Front side plate of a spring drive that hangs under a roof. Origin: camshaft axis, on the plate's inner face; x right, z up, mm.

Seats: bearing sleeve 32 at (0, 0); spring pivot 18 at (236, 0); axle 14 at (40, -38); bushes 14 at (61.9, 39.4), (114.6, 25.3), (-89, -18); pins 10 at (107.5, -25), (171, -45.8); spring post 8 at (162.8, -68.8).

Screws: M8 at (-92, -65); M5 at (150, -30), (162, -30); M3 into the plate at (17.4, 23.9), (-4.8, 34.2).

Openings: motor 56 at (-56.7, -44.3); cable bush 20 at (-50, 28).

The roof is at z = 64. Its M8 studs stand at x = -62, 22 in front of the inner face, and at x = 86, 17 behind it. Keep x below 265 and z above -95. Three M10 bolt heads, 16 across flats, hang over the plate's top edge: their axes are at x = -100, 160 and 240, 8 in front of the inner face, and they reach down to z = 45.4.

The spring pulls pivot and camshaft apart with 2.4 kN. 1,500 a year.

Many seats must keep their distances in one plane, so this is one flat plate with its hangers bent from it. It is cut by laser from 5 mm S355 and folded. The bearing seats are bored and reamed only then, in one set-up, so bending can't shift them.

At the spring pivot, 2,400 / (18 x 5) = 27 MPa bears on the hole, and 13 mm of steel remains beyond it.

The plate is 380 mm long and reaches from z = -80 up to the roof. Two tabs, 28 mm wide, fold over against the roof. The left one turns forward and the right one backward, as the studs stand. Relief cuts beside each tab keep the bend from tearing. Their 10 mm holes leave the M8 studs room to adjust.

The motor passes through a 56.5 mm hole. Zinc plating protects the plate.

The top edge slopes down from x = 106, to pass under the M10 bolt head at x = 160. Under the head's rim, at x = 152.8, the edge reaches z = 44.1, and the head comes down to 45.4, which leaves 1.3 mm. With a slope from x = 116, the edge would reach 45.5 there and touch the head. The other two heads clear the plate by more than 1 mm.

The part in CadQuery (millimetres):

```python
"""Front plate. The origin is the brief's, but here y points up and z runs forward from the inner face."""

import cadquery as cq
from math import cos, radians, sin


def polar(r, angle, centre=(0, 0)):
    return (centre[0] + r * cos(radians(angle)), centre[1] + r * sin(radians(angle)))


def shift(point, du, dv):
    return (point[0] + du, point[1] + dv)


def seen(point, origin):
    """The point, measured from origin."""
    return (point[0] - origin[0], point[1] - origin[1])


PITCH = 340
POLES = (-PITCH, 0, PITCH)
SHEET = 3
BOX_TOP = 205
ROOF = BOX_TOP - SHEET
GROMMET_HOLE = 20
PIVOT_Z = 100
PIN_D = 10
TIE_L = 30
TIE_ANGLE = 195
TIE = polar(TIE_L, TIE_ANGLE, (POLES[2], PIVOT_Z))
PLATE_T = 5
CAMSHAFT, MAIN, TRUNNION, PILLAR = (140, 138), (180, PIVOT_Z), (376, 138), (48, 73)
CHARGE = (51, 120)
MODULE = 1.5
WHEEL_TEETH = 75
PINION_TEETH = 21
MOTOR_ANGLE = 218
MOTOR = polar(MODULE * (WHEEL_TEETH + PINION_TEETH) / 2, MOTOR_ANGLE, CAMSHAFT)
LATCH_ARM = 45
LATCH_ANGLE = 60
LATCH_ROLLER = polar(LATCH_ARM, LATCH_ANGLE, MAIN)
PROP = 52
TAIL = 50
TRIP_LATCH = polar(PROP, LATCH_ANGLE - 90, LATCH_ROLLER)
SHAFT_D = 14
JOURNAL_D = 12
AXLE_D = 18
BUSH_D = JOURNAL_D + 2
SLEEVE_SEAT = 32
TRIP = shift(TRIP_LATCH, SHAFT_D / 2 + 0.02, TAIL + 0.3)
CLOSE_ROLLER_ARM = 22
CLOSE_ROLLER_ANGLE = 105
CLOSE_PROP = 70
CLOSE_ROLLER = polar(CLOSE_ROLLER_ARM, CLOSE_ROLLER_ANGLE, CAMSHAFT)
CLOSE = polar(CLOSE_PROP, CLOSE_ROLLER_ANGLE - 90, CLOSE_ROLLER)
LATCH_PEG = shift(TRIP_LATCH, 0, -18)
PLATE_BOLT = 8
LATCH_SPAN = 61
LATCH_POST_D = 8
LATCH_POST = polar(LATCH_SPAN, -25, LATCH_PEG)
SHELF_SCREW = 5
SHELF_SCREWS = [(290, 108), (302, 108)]
MICROSWITCH, MICROSWITCH_SCREW, MICROSWITCH_HOLES = shift(CAMSHAFT, 6.3, 29), 3, [(11.1, -5.15), (-11.1, 5.15)]
TAB_X, TAB_W, TAB_BEND, TAB_REACH, HANGER_HOLE = (78, 226), 28, 1.5 * PLATE_T, 17, 10
SWITCH_GROMMET = (90, 166)
CLEAR = {3: 3.4, 4: 4.5, 5: 5.5, 6: 6.6, 8: 9, 10: 11, 12: 13}  # clearance holes

top, roof = ROOF - 2 * PLATE_T - 1, ROOF - CAMSHAFT[1]
root = roof - PLATE_T - TAB_BEND - 1
# the top edge slopes down early on the right, to pass under a bolt head
edge = [(18, 58), (316, 58), (332, 112), (398, 112), (398, 162), (246, top), (62, top), (18, 164)]

part = (
    cq.Workplane("XY")
    .polyline([seen(p, CAMSHAFT) for p in edge])
    .close()
    .extrude(PLATE_T)
    .edges("|Z")
    .edges("not >Y")
    .fillet(8)
)

# bend relief
part = part.cut(
    cq.Workplane("XY")
    .pushPoints([(x - CAMSHAFT[0], root + TAB_BEND / 2) for x in TAB_X])
    .rect(TAB_W + 2 * PLATE_T, TAB_BEND)
    .extrude(PLATE_T)
)

for d, centres in (
    (SLEEVE_SEAT, [CAMSHAFT]),
    (AXLE_D, [TRUNNION]),
    (BUSH_D, [CLOSE, TRIP, MAIN, CHARGE]),
    (PIN_D, [TRIP_LATCH, TIE]),
    (CLEAR[PLATE_BOLT], [PILLAR]),
    (CLEAR[SHELF_SCREW], SHELF_SCREWS),
    (56.5, [MOTOR]),
    (LATCH_POST_D, [LATCH_POST]),
    (GROMMET_HOLE, [SWITCH_GROMMET]),
    (MICROSWITCH_SCREW, [shift(MICROSWITCH, *p) for p in MICROSWITCH_HOLES]),
):
    part = part.faces(">Z").workplane().pushPoints([seen(p, CAMSHAFT) for p in centres]).hole(d)

mid = PLATE_T / 2
bend = roof - PLATE_T - TAB_BEND  # where the bends begin
for x, way in zip(TAB_X, (1, -1)):
    outer, inner = mid - way * mid, mid + way * mid
    bend_end = inner + way * TAB_BEND
    tip = mid + way * (mid + TAB_REACH + 11)
    tab = (
        cq.Workplane("YZ", origin=(x - CAMSHAFT[0], 0, 0))
        .moveTo(root, outer)
        .lineTo(bend, outer)
        .tangentArcPoint((roof, bend_end), relative=False)
        .lineTo(roof, tip)
        .lineTo(roof - PLATE_T, tip)
        .lineTo(roof - PLATE_T, bend_end)
        .tangentArcPoint((bend, inner), relative=False)
        .lineTo(root, inner)
        .close()
        .extrude(TAB_W / 2, both=True)
    )
    hanger = (
        cq.Workplane("XZ", origin=(x - CAMSHAFT[0], roof, mid + way * (mid + TAB_REACH)))
        .circle(HANGER_HOLE / 2)
        .extrude(PLATE_T)
    )
    part = part.union(tab.cut(hanger))

result = part
```
